When a robot parks a tool, this lever feels the holder's back and draws the holder's lock wheel away from the cover side, against 15 N. Measured forward from its rear cross pin, and toward the cover, in mm: a second 5.95 mm pin sits at (65, 0) between two link plates 12.8 apart, the holder's back first touches at 84.5 and pushes with up to 100 N, the wheel is 4 thick with its middle at 24.2 and its rim 4 behind that back, and a sprung plunger presses forward with 8 to 13 N at (64, 11). The rear pin slides back 15.3 between cheeks 13 apart while the front pin moves 5 away from the cover; a base plate lies 6 toward the cover behind the plunger's tip, the stand's face 14 the other way, at full stroke the fixed round nose that carries the links' lower pin, 11 across, has its middle 64.8 forward of the rear pin and 21.5 toward the cover, the pins run without grease, and 1,000 levers are needed a year.

The lever rubs on the holder and turns on steel pins, so it is acetal, milled from a block. It is 12 mm wide, which leaves 0.5 mm to each cheek. Both 6 mm bores are made in the same set-up, so their 65 mm pitch and their alignment hold.

The front bends toward the cover and ends in a toe at 84.5 mm. Next to it, on the cover side, a 7 mm mouth takes the 4 mm wheel with room for height errors. The finger on the far side of the wheel is only 2.5 mm thick; 15 N acting 3.5 mm from its root gives 15 × 3.5 / 12.5 = 4.2 MPa. It ends at 83.5 mm, 1 mm behind the toe, so the holder meets the toe first. Half that setback would not last: at full stroke the lever tilts 4.4°, and the finger's outer corner, 9.5 mm nearer the cover than the toe's edge, swings 0.73 mm forward against it, so a finger ending at 84 mm would lead by 0.2 mm and take the push. Ending at 83.5 mm, it is still just under 0.3 mm behind the toe at full stroke.

A flat back at 64 mm takes the plunger. Nearer the cover it slopes forward, which clears the round nose under the links by 0.7 mm at full stroke. The knee is rounded to 6 mm and stays about 2 mm off the stand at full stroke. Mouth corners of 2.6 mm radius suit a 5 mm cutter.

The part in build123d (millimetres):

```python
"""Lever. The origin is on the rear pin's axis; x points forward and z away from the cover, so places toward the cover are negative."""

from build123d import *

PIN_HOLE = 6
LEVER_W, LEVER_PITCH = 12, 65
LEVER_REAR, LEVER_UNDER, LEVER_TOP, LEVER_END_R = -6, -5.5, 6, 5.5
TONGUE_W, TONGUE_L = 5, 2
KNEE, KNEE_R = (69, 7), 6
INSTEP_X, TOE_X, TOE_TOP = 76, 84.5, -12.5
MOUTH_X, MOUTH_TOP, MOUTH_BOTTOM, MOUTH_R = 78, -20.5, -27.5, 2.6  # takes the holder's lock wheel
FINGER_X, FINGER_BOTTOM, FINGER_R = 83.5, -30, 2  # ends far enough behind the toe to stay behind it when the lever tilts 4.4 degrees
HEEL_X, BACK_X, BACK_BOTTOM = 74, 64, -18  # the plunger bears on this back


def corners(sketch, *points):
    return [sketch.vertices().sort_by_distance((x, y, 0))[0] for x, y in points]


def lever_outline():
    end = [(LEVER_REAR, LEVER_TOP), (LEVER_REAR, LEVER_UNDER)]
    instep, finger = (INSTEP_X, TOE_TOP), (FINGER_X, MOUTH_BOTTOM)
    mouth = [(MOUTH_X, MOUTH_BOTTOM), (MOUTH_X, MOUTH_TOP)]
    with BuildSketch() as side:
        Polygon(*end, (BACK_X, LEVER_UNDER), (BACK_X, BACK_BOTTOM), (HEEL_X, FINGER_BOTTOM), (FINGER_X, FINGER_BOTTOM),
                finger, *mouth, (TOE_X, MOUTH_TOP), (TOE_X, TOE_TOP), instep, KNEE, (0, LEVER_TOP), align=None)
        fillet(corners(side, *end), LEVER_END_R)
        fillet(corners(side, KNEE, instep), KNEE_R)
        fillet(corners(side, *mouth, (BACK_X, LEVER_UNDER)), MOUTH_R)
        fillet(corners(side, finger), FINGER_R)
    return side.sketch


def tongue_outline():
    with BuildSketch() as side:
        with Locations((0, LEVER_UNDER)):
            Rectangle(TONGUE_L - LEVER_REAR, LEVER_TOP - LEVER_UNDER, align=(Align.MAX, Align.MIN))
        fillet(side.vertices().group_by(Axis.X)[0], LEVER_END_R)
    return side.sketch


with BuildPart() as lever:
    extrude(Plane.XZ * lever_outline(), LEVER_W / 2, both=True)
    extrude(Plane.XZ * tongue_outline(), TONGUE_W / 2, both=True)
    with Locations(Plane.XZ), Locations((0, 0), (LEVER_PITCH, 0)):
        Hole(PIN_HOLE / 2)

result = lever.part
```
